This shaft joins a motor's rotor to a water-jet impeller at 6,000 rpm, both ways. Torque is 1.6 N m, 2.3 N m at peak. Thrust is up to 230 N forward and 190 N astern.

Positions along the axis in mm, aft positive:
- front bearing 608, 11 to 18: takes all thrust
- rotor, 10 mm bore, 37 to 82: bonded
- rear bearing 608, 93 to 100: slides in its housing
- two lip seals for 8 mm, 103 to 117
- impeller sleeve, 119 to 145: bore 8 mm up to 143, then 6.1 mm; slotted for a 3 mm cross pin at 122
- washer and M6 lock nut from 145 to 154

There is free room ahead to 8 and astern to 190. The nut must be tightened with only the aft end in reach. Aft of the seals it runs in sea water. We need 2,000 a year.

Sea water decides for 316 stainless. The shaft is turned from both ends, cross-drilled, then ground between centres, so that bearings, rotor and seals share one axis. A plain fore face and a bare hexagon socket aft would give the centres no seat. So the fore end has a 60° centre hole, 2 mm with a 4.25 mm mouth, and the socket a 60° countersink 4 mm wide: the hexagon measures 3.46 mm over its corners, so the seat's outer edge is unbroken.

Both bearing seats are 8.005 mm for a light press. Forward thrust goes through the step behind the front bearing; a circlip groove ahead of it holds the shaft astern. The rotor's seat is 9.98 mm, which leaves 0.02 mm for the bond. A 12 mm collar stops the rotor and the rear bearing.

The seals run on a ground 7.95 mm length, slightly under the bearing's seat, so the bearing slides over it without scoring it. Plain 316 would be too soft for this track: it has about 200 HV, where lip seals in dirty water ask for 55 HRC, some 600 HV. Sand in the water would wear a groove under the lips and let the sea into the motor. So the ground shaft is surface-hardened to at least 600 HV by low-temperature carburising, which keeps 316 stainless. The hard skin is only some 0.02 to 0.03 mm deep, so the shaft is ground to size first and at most polished afterwards. At 143 mm the shaft steps down to M6. The nut clamps the impeller's sleeve on that step, so the 3 mm pin carries only torque.

The weakest section under torque is at the pin's hole: 2,300 / (π x 8³ / 16 - 3 x 8² / 6) = 34 MPa at peak, before the rise at the hole's edge. A 3 mm hexagon socket in the aft end holds the shaft while the nut is turned; below the countersink, 3.1 mm of its 4 mm depth stay whole.

The model, in build123d:

```python
"""Shaft, of stainless steel 316: ground between centres, then surface-hardened to at least 600 HV by low-temperature carburising."""

from build123d import *

STACK_FROM = 37
STACK_TO = 82
BEARING_W = 7
FRONT_BEARING_Z = 11
REAR_BEARING_Z = 93
SHAFT_CLIP = (7.6, 0.8, 1.5, 3.2, 1.2, 1.8)
CLIP_PLAY, SHAFT_STUB = 0.1, 2  # a groove is so much wider than its ring; the shaft's length ahead of the front bearing
SHAFT_D = 8
SEAT_D = 10
COLLAR_D = 12
SHAFT_END = 156
PIN_Z = 122
PIN_D = 3
THREAD, RELIEF, SOCKET = (6, 1), (4.6, 2), (3, 4)  # the shaft's end: diameter and pitch; diameter and width of its relief; the hexagon that holds it against the nut
CENTRE, SOCKET_MOUTH = (2, 4.25), 4  # seats of 60 degrees for grinding: diameter and mouth of the fore end's centre hole; width of the socket's countersink
HUB_TO = 145
SHAFT_START, FRONT_SHOULDER, SHAFT_SHOULDER = FRONT_BEARING_Z - SHAFT_STUB, FRONT_BEARING_Z + BEARING_W, HUB_TO - RELIEF[1]
SHAFT_GROOVE = (SHAFT_CLIP[0], FRONT_BEARING_Z - SHAFT_CLIP[1] - CLIP_PLAY, FRONT_BEARING_Z)


def outline(corners, grow=0.0):
    """A face through corners (x, y, radius), grown all round."""
    with BuildSketch() as shape:
        with BuildLine():
            Polyline(*(c[:2] for c in corners), close=True)
        make_face()
        for x, y, radius in corners:
            if radius:
                fillet(shape.vertices().sort_by_distance((x, y, 0))[0], radius)
        if grow:
            offset(amount=grow)
    face = shape.face()
    return face if face.normal_at().Z > 0 else -face


def profile(*points):
    """The half section (r, z) of a round piece; a third number rounds that corner."""
    return Plane.XZ * outline([(*corner, 0)[:3] for corner in points])


def shaft_sections():
    """The half section from each end to the collar, and the ground lengths (d, from, to): two bearing seats (8 k5), the rotor's seat (0.02 of play for its bond) and the seals' track."""
    journal, track, seat, free, collar, thread = (SHAFT_D + 0.005) / 2, SHAFT_D / 2 - 0.025, SEAT_D / 2 - 0.01, SEAT_D / 2 - 0.1, COLLAR_D / 2, THREAD[0] / 2
    step, neck = REAR_BEARING_Z + BEARING_W + 0.5, SHAFT_SHOULDER
    return ([(journal - 0.5, SHAFT_START), (journal, SHAFT_START + 0.5), (journal, FRONT_SHOULDER), (free, FRONT_SHOULDER), (free, STACK_FROM - 1), (seat, STACK_FROM), (seat, STACK_TO), (collar, STACK_TO), (collar, REAR_BEARING_Z)],
            [(thread - 0.7, SHAFT_END), (thread, SHAFT_END - 0.7), (thread, neck), (track - 0.2, neck), (track, neck - 0.8), (track, step + 0.5), (journal, step), (journal, REAR_BEARING_Z), (collar, REAR_BEARING_Z)],
            [(2 * journal, SHAFT_START, FRONT_SHOULDER), (2 * seat, STACK_FROM - 0.5, STACK_TO), (2 * journal, REAR_BEARING_Z, step), (2 * track, step, neck - 0.3)])


fore, aft, _ = shaft_sections()
root, start, end = SHAFT_GROOVE
with BuildPart() as shaft:
    revolve(profile((0, SHAFT_START), *fore, *aft[-2::-1], (0, SHAFT_END)), Axis.Z)
    with BuildSketch(Plane.XY.offset(start)):  # groove of the circlip
        Circle(SEAT_D / 2)
        Circle(root / 2, mode=Mode.SUBTRACT)
    extrude(amount=end - start, mode=Mode.SUBTRACT)
    with BuildSketch(Plane.XY.offset(HUB_TO)):  # the thread's relief
        Circle(SHAFT_D / 2)
        Circle(RELIEF[0] / 2, mode=Mode.SUBTRACT)
    extrude(amount=-RELIEF[1], mode=Mode.SUBTRACT)
    with Locations(Location((0, 0, PIN_Z), (0, 90, 0))):
        Cylinder(PIN_D / 2, 2 * SHAFT_D, mode=Mode.SUBTRACT)
    with BuildSketch(Plane.XY.offset(SHAFT_END)):
        RegularPolygon(SOCKET[0] / 2, 6, major_radius=False)
    extrude(amount=-SOCKET[1], mode=Mode.SUBTRACT)
    revolve(profile((0, SHAFT_END), (SOCKET[0] / 2, SHAFT_END), (SOCKET[0] / 2, SHAFT_END - SOCKET[1] - 1), (0, SHAFT_END - SOCKET[1] - 1.9)), Axis.Z, mode=Mode.SUBTRACT)
    pilot, mouth = CENTRE[0] / 2, CENTRE[1] / 2
    cone = SHAFT_START + (mouth - pilot) * 3**0.5  # where the fore seat ends
    revolve(profile((0, SHAFT_START), (mouth, SHAFT_START), (pilot, cone), (pilot, cone + 2 * pilot), (0, cone + 2.6 * pilot)), Axis.Z, mode=Mode.SUBTRACT)
    revolve(profile((0, SHAFT_END), (SOCKET_MOUTH / 2, SHAFT_END), (0, SHAFT_END - SOCKET_MOUTH / 2 * 3**0.5)), Axis.Z, mode=Mode.SUBTRACT)

result = shaft.part
```
